The right half of a corner bumper for a three-cornered robot base; 30 a year. Origin: base centre on the floor, x out through the corner. The half reaches from y = 0, where its partner is bonded on, to the middle of the side at −60°, where the next corner follows after a 1.2 mm gap.

- **Chassis:** underside at z = 44, M4 threads at (266, −113) and (244, −134).
- **Wheel:** sweeps a 91 mm radius about x = 248, up to z = 160.
- **Lamp dome:** 97.5 mm radius at z = 91. Its lugs screw on from behind at x = 316, (y, z) = (−107, 72) and (−90, 150).
- **Side panel:** set back 13.8 mm, in an opening 170 mm to each side at z = 20, 143 at z = 121.
- **Scanner:** looks out along the side above z = 180.
- **Skirt:** lower edge rises to z = 237.5 at the corner, 326 mm from the centre.

Stay within 390 mm of the centre. Printed pieces: 400 mm at most. It takes light knocks.

A curved shell with bosses and returns, 30 a year, suits powder printing in PA12, then paint. The half is about 350 mm long. A whole corner would be about 545 and exceed the printer.

The wall is 3 mm. It reaches about 363 mm from the centre at the corner, above the dome, clear of the wheel's sweep at 339, and 315 at the side. The lower edge is 30 mm above the floor. The upper edge stays at about 180 along the side for the scanner, and rises to 236 at the corner to meet the skirt. It rolls inward by up to 20 mm, which stiffens the edge and hides the gap behind. At the corner the roll comes in to about 328 mm from the centre, inside the wheel's sweep but 60 mm above the wheel.

A 98 mm radius window frames the dome. Behind it two 11 mm bosses with 2.3 mm pilot holes take tapping screws. Round the side panel's opening the wall returns 13 mm inward.

A 6 mm tab under the chassis takes both M4 screws from below, so no fastener shows.

The part in build123d (millimetres):

```python
"""Bumper right."""

from functools import cache
from math import atan2, cos, degrees, hypot, radians, sin
from build123d import *

BUMPER_ROWS = [(30, 350, 291), (70, 369, 305), (110, 376, 313), (150, 373, 315), (185, 364, 312), (212, 355, 305), (240, 343, 295)]  # height, reach at a corner, reach at a side
BUMPER_CREST = [(-6, 231), (0, 236), (6, 231), (12, 214), (18, 194), (24, 183), (30, 180), (36, 179), (66, 179)]  # angle from the corner, height
BUMPER_WALL, BUMPER_ROLL = 3, (20, 15)  # the top edge rolls inward: width, height
ARCH_FOOT, ARCH_HEAD, ARCH_TOP, ARCH_R, ARCH_DEPTH = 170, 143, 121, 42, 13  # recess in each side: half widths, height, corner, depth
BUMPER_SCREWS = [(266, 113), (244, 134)]
WINDOW_R, WINDOW_Z = 98, 91
DOME_LUGS, DOME_LUG_X = [(107, 72), (90, 150)], 316  # (y, z), both sides
SKIRT_ROWS = [(200, 351, 309), (212, 343, 302), (240, 324, 287), (280, 293, 267), (330, 259, 245), (380, 235, 229), (422, 221, 221), (440, 217, 217)]
SKIRT_Z = (212, 421.5)
SEAM = 1.2
SEAM_SHIFT = SEAM / 2 / sin(radians(60))
BUMPER_GAP = 1.5
CHASSIS_Z = 44
CUT = Mode.SUBTRACT
CLEARANCE = {2: 2.4, 2.5: 2.9, 3: 3.4, 4: 4.5, 5: 5.5, 6: 6.6, 8: 9}
CENTRE = [(0, 0)]


def polar(r, angle, about=(0, 0)):
    return about[0] + r * cos(radians(angle)), about[1] + r * sin(radians(angle))


def face_at(side, at):
    """A place on a face that looks toward side. Its (u, v) are (x, y) on z faces, (y, z) on x faces and (x, z) on y faces."""
    axis, out = side[1], 1 if side[0] == "+" else -1
    turn = {"z": Rot(90 - 90 * out, 0, 0), "x": Rot(0, 90 * out, 0), "y": Rot(-90 * out, 0, 0)}[axis]
    return lambda u, v: Pos({"z": (u, v, at), "x": (at, u, v), "y": (u, at, v)}[axis]) * turn


def on(side, at, points):
    return [face_at(side, at)(*p) for p in points]


def polygon(points, plane=Plane.XY):
    return Face(Wire.make_polygon([plane.from_local_coords(p) for p in points]))


def half_section(profile):
    """The section of a round piece, from (diameter, z) corners."""
    return polygon([(d / 2, z) for d, z in profile], Plane.XZ)


def disc(d, z0, z1, points=CENTRE, mode=Mode.ADD, side="+z"):
    add([place * Solid.make_cylinder(d / 2, z1 - z0) for place in on(side, z0, points)], mode=mode)


def block(x, y, z, r=0, mode=Mode.ADD, along=Axis.Z):
    """A box between the given limits, its edges along one axis rounded."""
    box = Solid.make_box(x[1] - x[0], y[1] - y[0], z[1] - z[0], Plane((x[0], y[0], z[0])))
    add(box.fillet(r, box.edges().filter_by(along)) if r else box, mode=mode)


def raise_(sketch, z0, z1, mode=Mode.ADD):
    extrude(Pos(0, 0, z0) * sketch, z1 - z0, dir=(0, 0, 1), mode=mode)


def holes(profile, side, at, points):
    tool = Solid.revolve(half_section([(0, 0), *profile, (0, profile[-1][1])]), 360, Axis.Z)
    add([place * tool for place in on(side, at, points)], mode=CUT)


def drilled(d, depth):
    return [(d, 0), (d, -depth)]


def clear(m, depth):
    return drilled(CLEARANCE[m], depth)


def through(rows, x):
    """The smooth curve through rows (x, a, b, ...), at x."""
    k = max(0, min(len(rows) - 2, sum(r[0] <= x for r in rows) - 1))
    h = rows[k + 1][0] - rows[k][0]
    t = (x - rows[k][0]) / h

    def rise(i, j):
        a, b = rows[max(i - 1, 0)], rows[min(i + 1, len(rows) - 1)]
        return h * (b[j] - a[j]) / (b[0] - a[0])

    return [(1 + 2 * t) * (1 - t) ** 2 * rows[k][j] + t * (1 - t) ** 2 * rise(k, j) + t * t * (3 - 2 * t) * rows[k + 1][j] + t * t * (t - 1) * rise(k + 1, j) for j in range(1, len(rows[0]))]


def spline(points, marks=None):
    return Edge.make_spline(points, parameters=marks or list(range(len(points))))


def closed(curve, *corners):
    """A curve closed by straight lines through the corners."""
    path = [curve @ 1, *map(Vector, corners), curve @ 0]
    return Wire([curve, *(Edge.make_line(a, b) for a, b in zip(path, path[1:]))])


def crescent(outer, inner, marks=None):
    """The section of a wall, between two curves."""
    back = marks and [marks[-1] - m for m in marks[::-1]]
    return Wire([spline(outer, marks), Edge.make_line(outer[-1], inner[-1]), spline(inner[::-1], back), Edge.make_line(inner[0], outer[0])])


def steps(a, b, count):
    return [a + (b - a) * k / count for k in range(count + 1)]


def trefoil(corner, side, angle, inset=0):
    """The point of a rounded triangle where its edge looks toward angle; a corner lies on +x."""
    mean, lobe, t = (corner + side) / 2, (corner - side) / 2, radians(angle)
    out, along = mean + lobe * cos(3 * t) - inset, -3 * lobe * sin(3 * t)
    return out * cos(t) - along * sin(t), out * sin(t) + along * cos(t)


def skin(rows, angle, z, inset=0):
    return Vector(*trefoil(*through(rows, z), angle, inset), z)


def core(rows, inset, z0, z1, angles=(-12, 72)):
    """All that lies behind the skin, over half a side."""
    return Solid.make_loft([closed(spline([skin(rows, a, z, inset) for a in steps(*angles, 14)]), (0, 0, z)) for z in steps(z0, z1, 6)])


def on_ray(rows, bearing, z, inset):
    """The point of the skin that lies toward bearing, seen from the middle of the base."""
    low, high = bearing - 30, bearing + 30
    for _ in range(30):
        p = skin(rows, (low + high) / 2, z, inset)
        low, high = ((low + high) / 2, high) if degrees(atan2(p.Y, p.X)) < bearing else (low, (low + high) / 2)
    return Vector(*polar(hypot(p.X, p.Y), bearing), z)


def bumper_section(bearing):
    crest, (wide, high) = through(BUMPER_CREST, bearing)[0], BUMPER_ROLL
    sides = []
    for wall in (0, BUMPER_WALL):
        line = [(wall, z) for z in steps(BUMPER_ROWS[0][0], crest - high - 9, 7)]
        line += [(wide - (wide - wall) * cos(radians(t)), crest - high + (high - wall) * sin(radians(t))) for t in (0, 22, 44, 66, 88)]
        sides.append([on_ray(BUMPER_ROWS, bearing, z, inset) for inset, z in line])
    return crescent(*sides, [*steps(0, 140, 7), 150, 157, 164, 171, 178])


def arch(grow):
    """The recess in a side, as a bar pointing out of it."""
    with BuildSketch(Plane.YZ.offset(150)) as outline:
        Polygon((-ARCH_FOOT - grow, 20), (ARCH_FOOT + grow, 20), (ARCH_HEAD + grow, ARCH_TOP + grow), (-ARCH_HEAD - grow, ARCH_TOP + grow), align=None)
        fillet(outline.vertices().group_by(Axis.Y)[-1], ARCH_R + grow)
    return Solid.extrude(outline.sketch.face(), (250, 0, 0)).rotate(Axis.Z, 60)


def window(grow, x0=290):
    return Solid.make_cylinder(WINDOW_R + grow, 400 - x0, Plane((x0, 0, WINDOW_Z), z_dir=(1, 0, 0)))


@cache
def make_bumper_left():
    """Half of a corner's bumper. The halves are bonded over the dome and painted as one, since a whole corner is too long for the printer"""
    low = BUMPER_ROWS[0][0]
    sections = [bumper_section(a) for a in steps(-3, 63, 22)]
    behind = core(BUMPER_ROWS, BUMPER_WALL / 2, low + 0.5, 200)
    with BuildPart() as lugs:
        block((236, 330), (106, 142), (CHASSIS_Z - 6, CHASSIS_Z))  # tab under the chassis
        disc(11, DOME_LUG_X, 380, DOME_LUGS, side="+x")  # bosses for the dome
        add(behind, mode=Mode.INTERSECT)
    with BuildPart() as bumper:
        add(Solid.make_loft(sections))
        add((arch(BUMPER_WALL) & behind) - core(BUMPER_ROWS, ARCH_DEPTH, low - 5, 140, (-15, 75)))  # return round the recess
        add(arch(0), mode=CUT)
        add(lugs.part)
        add(window(0), mode=CUT)
        add(core(SKIRT_ROWS, -BUMPER_GAP, SKIRT_Z[0] - BUMPER_GAP, 260), mode=CUT)
        raise_(polygon([(SEAM_SHIFT, 0), (500, 0), polar(500, 60, (SEAM_SHIFT, 0))]), 0, 300, Mode.INTERSECT)
        holes(clear(4, 7), "-z", CHASSIS_Z - 6, BUMPER_SCREWS)
        holes(drilled(2.3, 8), "-x", DOME_LUG_X, DOME_LUGS)
    return bumper.part


with BuildPart() as bumper:
    add(make_bumper_left().mirror(Plane.XZ))

result = bumper.part
```
